- Keeps the two side plates of a rover's chassis apart, and gives the screws that come through them something to hold in.
- Side plates: inner faces 54 mm apart, parallel.
- Screws: one M3 at each end, on the brace's axis. Depending on the place, they reach 4.5 or 8 mm past the plate's inner face.
- Load: at two of the three places, the longer screws also carry the shock absorbers. Each shock pushes across its screw with up to 170 N, 27.5 mm outside the brace's end.
- All three places take the same piece.
- Outdoors, damp.
- 150 a year.

A plain rod with a thread in each end does the whole job: 54 mm long, faced square, tapped M3. The threads are 12.5 mm deep, so both screw lengths fit and one piece serves all three places.

The diameter comes from the shocks. If the brace had to take their overhanging load alone, it would bend with 170 × 27.5 = 4.7 N m. At the threaded hole a 6.35 mm rod then sees about 200 MPa, and 6061-T6 yields at about 275. A 5 mm rod would reach some 440 MPa and bend. In practice the side plates take a share as well.

Drawn rod of this size comes round and smooth enough to use as it is. So the work is sawing, facing and tapping, with anodising against the damp.

The part in CadQuery (millimetres):

```python
"""Brace."""

import cadquery as cq

PITCH = {2.5: 0.45, 3: 0.5, 4: 0.7, 10: 0.75}
RUN_OUT = 3  # pitches of core hole under a blind thread
SIDE_Y = 27
BRACE_D, BRACE_THREAD = 6.35, 12.5


def pillar(d, length, thread_d, depth):
    """A rod that is tapped at both ends."""
    core_d = thread_d - PITCH[thread_d]
    core_depth = depth + RUN_OUT * PITCH[thread_d]
    return (
        cq.Workplane("XY")
        .circle(d / 2)
        .extrude(length)
        .faces("<Z")
        .workplane()
        .cboreHole(core_d, thread_d, depth, core_depth)
        .faces(">Z")
        .workplane()
        .cboreHole(core_d, thread_d, depth, core_depth)
    )


BRACE = (BRACE_D, 2 * SIDE_Y, 3, BRACE_THREAD)

result = pillar(*BRACE)
```
